Operators watch a long print through the top of a heated printer, and this is the window they look through. It covers an opening 704 x 411 mm with 20 mm corner radii in a lid of 1 mm steel sheet, and lies on the lid's outer face. Centred on the opening, there is room for 800 x 510 mm before it meets hinges or handle.

The chamber below is at 70 °C and the room at about 20. The lid is lifted by hand many times a day, so weight counts, and tools will get dropped on it. 200 a year.

Dropped tools and a lid lifted by hand both argue against glass. I use clear polycarbonate, 4 mm thick: at 728 x 435 mm it weighs 0.73 x 0.435 x 4 x 1.2 = 1.5 kg, where glass of that thickness would be about 3.2 kg. It is also well within its temperature range at 70 °C.

The pane laps the opening by 12 mm all round, which gives a bonding strip wide enough for a bead of silicone. The bead has to stay soft. Over a 50 K rise the plastic outgrows the steel by about 53e-6 x 728 x 50 = 1.9 mm, or 1 mm at each end, and screws that hold the pane tight could crack it.

The corners have a radius of 32, so the lap keeps its width round the opening's 20 mm corners. A flat outline with no holes can be routed from sheet with no tooling.

The part in FreeCAD (millimetres):

```python
"""Lid pane."""

import FreeCAD as App
import Part
from FreeCAD import Vector

LID_WINDOW = (-324, 380, -140, 271)
PANE_T = 4
PANE_LAP = 12


def grown(box, by):
    return box[0] - by, box[1] + by, box[2] - by, box[3] + by


def pane(window, r):
    x0, x1, y0, y1 = grown(window, PANE_LAP)
    w, h = x1 - x0, y1 - y0
    p = Part.makeBox(w, h, PANE_T, Vector(-w / 2, -h / 2, 0))
    corners = [e for e in p.Edges if e.BoundBox.ZLength > PANE_T / 2]
    return p.makeFillet(r + PANE_LAP, corners)


def make_lid_pane():
    return pane(LID_WINDOW, 20)


result = make_lid_pane()
Part.show(result)
```
